Design the rear wall of a drawer box that holds 10 kg of cutlery or linen. It stands between two side walls, 140 high, with inner faces 435.6 apart. Each side has an upright groove over its full height, 8 wide and 5 deep, that starts 8.1 from its rear end; the wall's outer face should finish flush with those ends. The drawer's floor is a 6 mm sheet that lies 13 above the sides' lower edge and reaches 4.5 past this wall's inner face. The load on the floor bears partly on this wall, at most 50 N. The drawer lives in a heated home, and the yearly number is 2,000.

Two grooves that stop 8.1 mm short of the ends call for a tongue on the inner half of the wall. I plane oak to 16 mm and cut away the outer 8.2 at each end, which leaves a tongue 7.8 thick and 4.5 long. Its shoulder butts against the side and sets the box's width, while the tongue stays 0.5 short of the groove's floor and leaves room for glue.

The floor sheet slips into a groove 6.2 wide and 5 deep, with 13 mm of oak below it and 11 behind, ample for 50 N. All cuts run straight through, so one router setup for each face does the job, and the groove's open ends vanish inside the sides. The grain runs along the wall, and the long edges are rounded to 1.5 mm for the hands.

The model, in FreeCAD:

```python
"""Box back."""

import FreeCAD as App
import Part
from FreeCAD import Vector

WIDTH = 1600
PANEL = 25
BOARD = 20
EASE = 1.5
DIVIDER_X = -272
FIT = 0.2  # play of a glued joint
PLY = 6
INNER_W = WIDTH - 2 * PANEL
BAY_L, BAY_R = -INNER_W / 2, DIVIDER_X - BOARD / 2
BOX_H = 140
BOX_T = 16
LOCK_T, GROOVE_DEPTH, BOTTOM_Y = 8, 5, -57  # lock joints and the bottom's groove
SLIDE_T = 12.7
BOX_W = BAY_R - BAY_L - 2 * SLIDE_T
BOX_INSIDE = BOX_W - 2 * BOX_T
BOX_END_L = BOX_INSIDE + 2 * GROOVE_DEPTH - 1


def board(length, width, thickness, ease):
    """A planed board on z = 0, its long edges eased."""
    blank = Part.makeBox(length, width, thickness, Vector(-length / 2, -width / 2, 0))
    long_edges = [e for e in blank.Edges if abs(e.tangentAt(e.FirstParameter).x) > 0.99]
    return blank.makeFillet(ease, long_edges)


def box_board(length):
    """A drawer wall, inner face up, grooved for the bottom."""
    groove = Part.makeBox(
        length, PLY + FIT, GROOVE_DEPTH,
        Vector(-length / 2, BOTTOM_Y, BOX_T - GROOVE_DEPTH),
    )
    return board(length, BOX_H, BOX_T, EASE).cut(groove)


def make_box_back():
    rebate_l = (BOX_END_L - BOX_INSIDE) / 2
    rebates = [
        Part.makeBox(rebate_l, BOX_H, BOX_T - LOCK_T + FIT, Vector(x, -BOX_H / 2, 0))
        for x in (-BOX_END_L / 2, BOX_INSIDE / 2)
    ]
    return box_board(BOX_END_L).cut(rebates)


result = make_box_back()
Part.show(result)
```
